The free end of a slider's body is closed by a housing that also guides the ball screw's end, stops the table and carries the end of a sealing band. Measured from the joint, the base and the centre line, the body's end is 58 mm wide up to 24 and 38 mm wide above, with 3 mm dowels at ±24, height 12, and M4 threads at ±23, heights 6 and 18; the screw's bush needs a 10 mm bore at height 25.5, 6 mm deep or more. The table's foot, 33.4 mm wide in a room of 34.6 mm, must stop 20 mm inside the joint under 150 N, above a guide block that reaches 19; the band lies at 38 and is clamped by two M3 screws at ±14.25, 5 mm outside the joint, an earth lead needs an M4 thread, and 10,000 are made a year.

Ribs, bosses and stops in one thin piece at 10,000 a year call for a die casting, here A380, with the joint, bores and band seat machined and the outside painted.

The housing is 10 mm deep, hollow from the joint side, with 2.5 mm walls; milling leaves 1.9 mm of the one under the band. A ribbed boss holds the bush in a bore 7 mm deep.

Two lugs reach 20 mm into the body and meet the foot. They start at 19.7 mm, so the block passes beneath. Their outer faces are milled to 34 mm over both, 0.3 mm clear of each wall. At 75 N each on about 23 mm², they see some 3 MPa.

Dowels set the bore to the body, so two M4 screws on a diagonal are enough; their heads are sunk 3 mm. The hole below the left-hand one is tapped for the earth lead. Paint under the lead's terminal would leave only the screw to carry the current, so the face round this hole is masked, 8 mm across, before painting and stays bare. The top is milled flat at 38 mm for the band, with M3 threads 5.7 mm deep.

The part in CadQuery (millimetres):

```python
"""Front housing."""

import math
import cadquery as cq

PITCH = {2.5: 0.45, 3: 0.5, 4: 0.7, 5: 0.8, 18: 1}
CLEAR = {2.5: 2.9, 3: 3.4, 4: 4.5}
DRILL_ANGLE = 140
PIN_D = 3  # dowels and locating holes
DOWEL_DEPTH = (4.5, 5.5)  # reamed, drilled
DOWEL_HOLES = (2.98, 3.02)  # pressed, free
TABLE_END = 52  # table's middle to the body's end, at either stop
AXIS_Z = 25.5  # ball screw
BODY_W = 58
BODY_H = 38.5
RIDGE_W = 38
SHOULDER_H = 24
ROOM_W = 34.6
PORT_X = 23
PORT_Z = (6, 18)
BODY_DOWELS = [(s * 24, sum(PORT_Z) / 2) for s in (-1, 1)]  # they set the housing to the body
TABLE_L = 64
BAND_Z = 38
STOPPER_X = 14.25
STOPPER_Y = 5  # from each end of the body
STOPPER_THREAD = (5.7, 7.2)  # thread and core hole
STOPPER_BOSS = 8
HOUSING_Z = 0.5
CAST_DRAFT = 1.2
CORE_DRAFT = 3
CAST_STOCK = 0.3
CAST_R = 0.55  # in the corners of cored pockets
LUG_X = (12.3, 17.4)  # end stops
LUG_Z = (19.7, 26.7)  # the guide block passes under them
LUG_L = TABLE_END - TABLE_L / 2  # they meet the table's foot
LUGS_W = ROOM_W - 0.6  # clear of the body's walls
FRONT_L = 10
FRONT_WALL = 2.5
FRONT_SCREWS = [(-PORT_X, PORT_Z[1]), (PORT_X, PORT_Z[0])]
FRONT_SINK = (7.6, 3)
EARTH = (-PORT_X, PORT_Z[0])
BUSH = (10, 6)  # seat and length of the slide bearing
BUSH_SEAT = 7


def tan(degrees):
    return math.tan(math.radians(degrees))


def drilled(d, depth, thread):
    """A blind drilled hole with its point; thread: (diameter, depth) of what is tapped or reamed in it."""
    wide, deep = thread
    return (
        cq.Workplane("XZ")
        .polyline([
            (0, 0),
            (wide / 2, 0),
            (wide / 2, deep),
            (d / 2, deep),
            (d / 2, depth),
            (0, depth + d / 2 / tan(DRILL_ANGLE / 2)),
        ])
        .close()
        .revolve(360, (0, 0, 0), (0, 1, 0))
        .val()
    )


def tapped(size, depths):
    return drilled(size - PITCH[size], depths[1], (size, depths[0]))


def reamed(d):
    """A blind dowel hole."""
    return drilled(PIN_D - 0.2, DOWEL_DEPTH[1], (d, DOWEL_DEPTH[0]))


def stop_lugs():
    """Two lugs that stand from y = 0 into the body, their outer faces cut."""
    x, z = sum(LUG_X) / 2, sum(LUG_Z) / 2
    sections = (
        cq.Sketch()
        .push([(z, -x), (z, x)])
        .rect(LUG_Z[1] - LUG_Z[0], LUG_X[1] - LUG_X[0])
        .reset()
        .vertices()
        .fillet(1.5)
    )
    return (
        cq.Workplane("ZX")
        .placeSketch(sections)
        .extrude(LUG_L, taper=CAST_DRAFT + 0.3)
        .intersect(cq.Workplane("XY").box(LUGS_W, 4 * LUG_L, 4 * BODY_H))
    )


def cell(corners):
    """A cored cell beside the rib; corners: its outer side, from the floor up to the lug's root."""
    boss = BUSH[0] / 2 + FRONT_WALL  # the slide bearing's boss and its rib
    rib = 1
    rise = math.sqrt(boss**2 - rib**2)
    top = BAND_Z + 2 * CAST_STOCK - FRONT_WALL
    ridge = RIDGE_W / 2 - FRONT_WALL
    stopper = BAND_Z - STOPPER_BOSS - 0.5
    return (
        cq.Workplane("XY")
        .polyline([
            (rib, AXIS_Z - rise),
            (rib, HOUSING_Z + FRONT_WALL),
            *corners,
            # roots of the lugs, bosses of the band stopper's screws
            (LUG_X[0] - 0.2, LUG_Z[0] - 0.2),
            (LUG_X[0] - 0.2, LUG_Z[1] + 0.2),
            (ridge, LUG_Z[1] + 0.2),
            (ridge, stopper),
            (STOPPER_X - 3, stopper),
            (STOPPER_X - 3, top),
            (rib, top),
            (rib, AXIS_Z + rise),
        ])
        .threePointArc((boss, AXIS_Z), (rib, AXIS_Z - rise))
        .wire()
    )


def cored(mouth, depth, draft):
    """A pocket from y = 0 toward -y, drafted with sharp corners, with a rounded floor."""
    floor = mouth.offset2D(-depth * tan(draft), "intersection")[0].translate(cq.Vector(0, 0, depth))
    return (
        cq.Workplane(obj=cq.Solid.makeLoft([mouth, floor]))
        .faces(">Z")
        .edges()
        .fillet(CAST_R)
        .rotate((0, 0, 0), (1, 0, 0), 90)
    )


def front_outline():
    half = [
        (BODY_W / 2, HOUSING_Z),
        (BODY_W / 2, SHOULDER_H),
        (RIDGE_W / 2, SHOULDER_H),
        (RIDGE_W / 2, BAND_Z + 2 * CAST_STOCK),
    ]
    return (
        cq.Sketch()
        .polygon([*half, *((-x, z) for x, z in reversed(half)), half[0]])
        .vertices("not (<X or >X or >Y)")
        .fillet(1)
        .reset()
        .vertices("<X or >X or >Y")
        .fillet(2)
    )


def front_blank():
    """The front housing as cast, without its cored holes; y = 0 is its joint with the body."""
    side = PORT_X - 4.5  # bosses of the screws and dowels
    floor = HOUSING_Z + FRONT_WALL
    root = LUG_Z[0] - 0.2
    left = cell([(side, floor), (side, root)]).val()

    dowel_top = BODY_DOWELS[1][1] + 3.5
    wall = BODY_W / 2 - FRONT_WALL
    shoulder = SHOULDER_H - FRONT_WALL
    right = cell([
        (side, floor),
        (side, dowel_top),
        (wall, dowel_top),
        (wall, shoulder),
        (side, shoulder),
        (side, root),
    ])
    boss_corner = right.vertices(cq.selectors.NearestToPointSelector((side, dowel_top, 0)))
    right = right.val().fillet2D(4, boss_corner.vals())

    depth = FRONT_L - FRONT_WALL
    return (
        cq.Workplane("XZ")
        .placeSketch(front_outline())
        .extrude(FRONT_L, taper=CAST_DRAFT)
        .faces("<Y")
        .edges()
        .fillet(1.3)
        .cut(cored(left, depth, CORE_DRAFT).mirror("YZ"))
        .cut(cored(right, depth, CORE_DRAFT))
        .union(stop_lugs())
    )


housing = (
    front_blank()
    .cut(cq.Workplane("XY", origin=(0, 0, BAND_Z)).box(2 * BODY_W, 4 * FRONT_L, 5, centered=(True, True, False)))
    .cut(cq.Workplane("XZ").center(0, AXIS_Z).circle(BUSH[0] / 2).extrude(BUSH_SEAT))
)

housing = (
    housing.copyWorkplane(cq.Workplane("XZ", origin=(0, -FRONT_L, 0)))
    .pushPoints(FRONT_SCREWS)
    .cboreHole(CLEAR[4], FRONT_SINK[0], FRONT_SINK[1], FRONT_L)
    .pushPoints([EARTH])  # M4 for the frame's earth lead; the outer face round it is kept free of paint, 8 across
    .hole(4, FRONT_L)
)

dowel_hole = reamed(DOWEL_HOLES[1])
housing = (
    housing.copyWorkplane(cq.Workplane("XZ"))
    .pushPoints(BODY_DOWELS)
    .cutEach(lambda loc: dowel_hole.moved(loc), True)
)

stopper_hole = tapped(3, STOPPER_THREAD)
housing = (
    housing.copyWorkplane(cq.Workplane(cq.Plane((0, -STOPPER_Y, BAND_Z), (1, 0, 0), (0, 0, -1))))
    .pushPoints([(s * STOPPER_X, 0) for s in (-1, 1)])
    .cutEach(lambda loc: stopper_hole.moved(loc), True)
)

result = housing
```
